The output stud of a plasma matching box passes through an earthed bracket and the earthed lid. It carries 22.4 A at 13.56 MHz and stands at up to 3.3 kV peak of RF: 1.1 kV at 13.56 MHz and 2.2 kV at 430 kHz, which shares the stud. The electrode's DC self-bias adds at most about as much again, so the stud can reach 6.6 kV to earth. This part insulates and holds it. Distances are along the stud from the bracket's outer face, positive outwards.
- Bracket: 2 mm thick, with a 26.3 mm hole and four M3 threads on a 28 mm square round it. An 11 mm screwdriver hole, centred 30 mm from the axis, must stay open.
- Lid: outer face at 25 mm, with a 30 mm opening.
- Stud: shank 13.9 mm square with 3 mm corner radii. Its collar rests at 36 mm. Its inner end is at -12 mm, where a copper strap is clamped against it.
- The fitter tightens an M8 nut on the stud against a spanner; torque that the spanner misses must not turn the stud.
- At least 8 mm along any surface from live to earthed metal.
- Air up to 60 °C, 400 a year.

PTFE is chosen for its very low loss at 13.56 MHz and because it does not track easily. Its weakness is creep under pressure, and the shape allows for that. The bush ends at -11.5 mm, 0.5 mm short of the stud's end, so the strap is clamped on metal alone.

The 14 mm square hole keys the stud, and four screws through the flange pass the torque to the bracket at 19.8 mm from the axis. The 3 mm corners let a 6 mm cutter mill the square, from both ends because the bush is 47.5 mm long.

The 26 mm body leaves 4.3 mm of PTFE at the square's corners. It runs 11 mm beyond the lid and 9.5 mm below the bracket, which gives the surface distance on both sides. The flange is 5 mm thick and 48 mm across, which just clears the screwdriver hole.

The round shape is turned, then the square is milled and the flange drilled.

The part in FreeCAD (millimetres):

```python
"""Output bush."""

import FreeCAD as App
import Part
from FreeCAD import Vector


def corners(centre, wide, high):
    return [(centre[0] + i * wide / 2, centre[1] + j * high / 2) for i in (-1, 1) for j in (-1, 1)]


CLEAR = {2: 2.4, 3: 3.4, 4: 4.5, 5: 5.5, 6: 6.6}
LOAD_Z, TUNE_Z = 242, 79
TUBE_WALL = 1
COIL_R = 30
COIL_TAIL = 52
COIL_EYE = 8
COIL = Vector(76, 60, (LOAD_Z + TUNE_Z) / 2)
COIL_IN = COIL + Vector(0, COIL_R, COIL_TAIL - COIL_EYE)
LAP_Y = COIL_IN.y - TUBE_WALL
OUTPUT_Y = 101
BUSH_D, BUSH_FLANGE, BUSH_RIM, BUSH_SCREWS, BUSH_OUT, BUSH_SHORT = 26, 48, 5, 28, 36, 0.5
STUD_SQUARE = 14
STUD_CORNER = 3


def disc(d, start, end):
    return Part.makeCylinder(d / 2, end - start, Vector(0, 0, start))


def holes(d, places, depth):
    return [Part.makeCylinder(d / 2, 2 * depth, Vector(x, y, -depth)) for x, y in places]


bush = disc(BUSH_D, LAP_Y + BUSH_SHORT - OUTPUT_Y, BUSH_OUT)
bush = bush.fuse(disc(BUSH_FLANGE, 0, BUSH_RIM)).removeSplitter()

stud = Part.makeBox(STUD_SQUARE, STUD_SQUARE, 2 * BUSH_OUT,
                    Vector(-STUD_SQUARE / 2, -STUD_SQUARE / 2, -BUSH_OUT))
upright = [e for e in stud.Edges if e.BoundBox.ZLength > BUSH_OUT]
stud = stud.makeFillet(STUD_CORNER, upright)

bush = bush.cut(stud)
for hole in holes(CLEAR[3], corners((0, 0), BUSH_SCREWS, BUSH_SCREWS), BUSH_RIM):
    bush = bush.cut(hole)

result = bush.removeSplitter()
Part.show(result)
```
